The motor of a toy-size gearbox slides into an open neck, and something must keep it pressed home. Pupils should be able to fit and remove it without tools. The motor gets warm and vibrates.

The neck has two flat sides 17.4 mm apart, each with a hook 4 mm wide and 1.6 mm long. Its 0.8 mm lip points toward the gearbox, 1.5 mm above the flat. Measured back from the hooks' bearing faces, the neck ends at 5.7 mm and the motor's end face is at 18.7 mm.

A 10 mm boss stands 2 mm out of that face, with a flat 4 mm from its centre, toward one hook. On one side of the motor, solder tabs begin 4.8 mm either side of the centre line. Quantity: 20,000 a year.

Hand fitting and a steady push on the motor call for something elastic. I mould a U-shaped strap in TPU, 1.2 mm thick, with a window in each leg for a hook.

From window edge to back it is 18.2 mm long against the 18.7 mm it must span. Fitted, it is stretched by 0.5/18.2 = 2.7%. Passing the lips takes another 0.8 mm, about 7% in all, which TPU allows time after time. With a modulus near 30 MPa, two legs of 7.6 × 1.2 mm press with about 15 N.

The legs are 7.6 mm wide, to clear the solder tabs by 1 mm. They widen to 10 mm round the windows, where the hook's opening takes material away. The back widens to 16 mm round a hole that follows the boss and its flat.

The mould has a core between the legs and two slides for their outsides and windows.

The part in CadQuery (millimetres):

```python
"""Motor strap. x runs back along the motor's axis, with the hooks' bearing faces at x = 32; the hooks are on +-z, and the boss's flat faces +z."""

from math import radians, tan
import cadquery as cq

DRAFT = 0.7
LEAN = tan(radians(DRAFT))
CASE_W = 18.6
CASE_END = 25.7
NECK_END, NECK_FLAT, MOTOR_PLAY = 37.7, 8.7, 0.15
HOOK_X = 32
HOOK_L = 1.6
HOOK_W = 4
HOOK_LIP = 0.8
STRAP_T, STRAP_W, STRAP_PAD_W, STRAP_FROM, STRAP_RING_D, STRAP_BEND = 1.2, 7.6, 10, 28.8, 16, 4
STRAP_PULL = 0.5  # the elastic strap is this much short, and presses the motor home; it stretches 7% to pass the hooks' lips
MOTOR_D = 20
CAN_L = 20
CAP_L = 5
MOTOR_TAIL_D = 10
MOTOR_TAIL_FLAT = 4


def flatted(d, flats):
    """A circle with two flats that face +-y."""
    return cq.Sketch().circle(d / 2).rect(2 * d, flats, mode="i")


STRAP_BACK = CASE_END + CAN_L + CAP_L - STRAP_PULL  # the strap bears on the motor's end cap here


def strap_side(inset):
    """The U that the strap's outer (inset 0) or inner face makes round the motor."""
    half, back = NECK_FLAT + STRAP_T - inset, STRAP_BACK + STRAP_T - inset
    spread = LEAN * (back - STRAP_FROM)
    return (
        cq.Workplane("XZ")
        .polyline([(STRAP_FROM, -half - spread), (back, -half), (back, half), (STRAP_FROM, half + spread)])
        .close()
        .extrude(STRAP_RING_D, both=True)
        .edges("|Y")
        .edges(">X")
        .fillet(STRAP_BEND - inset)
    )


def motor_tail(play=0):
    """The boss of the motor's rear bush, with its flat toward -y."""
    return (
        cq.Sketch()
        .circle(MOTOR_TAIL_D / 2 + play)
        .push([(0, -MOTOR_TAIL_FLAT - play - MOTOR_D / 2)])
        .rect(MOTOR_D, MOTOR_D, mode="s")
    )


pads = (
    cq.Workplane("XY", origin=(STRAP_FROM, 0, 0))
    .box(NECK_END - STRAP_FROM, STRAP_PAD_W, 2 * CASE_W, centered=(False, True, True))
    .edges("|Z")
    .fillet(1)
)
hook_slots = cq.Workplane("XY", origin=(HOOK_X, 0, 0)).box(
    HOOK_L + 2 * HOOK_LIP, HOOK_W + 0.4, 2 * CASE_W, centered=(False, True, True)
)
outline = (
    cq.Workplane("XY", origin=(STRAP_FROM, 0, 0))
    .box(2 * CAN_L, STRAP_W, 2 * CASE_W, centered=(False, True, True))
    .union(pads)
    .cut(hook_slots)
)

ring = (
    cq.Workplane("YZ", origin=(STRAP_BACK, 0, 0))
    .placeSketch(flatted(STRAP_RING_D, 2 * (NECK_FLAT + STRAP_T - STRAP_BEND) + 1.6))
    .extrude(STRAP_T)
)
tail_hole = (
    cq.Workplane(cq.Plane((STRAP_BACK, 0, 0), (0, 1, 0), (-1, 0, 0)))
    .placeSketch(motor_tail(MOTOR_PLAY))
    .extrude(2 * STRAP_T, both=True)
)

strap = strap_side(0).cut(strap_side(STRAP_T)).intersect(outline).union(ring).cut(tail_hole)

result = strap
```
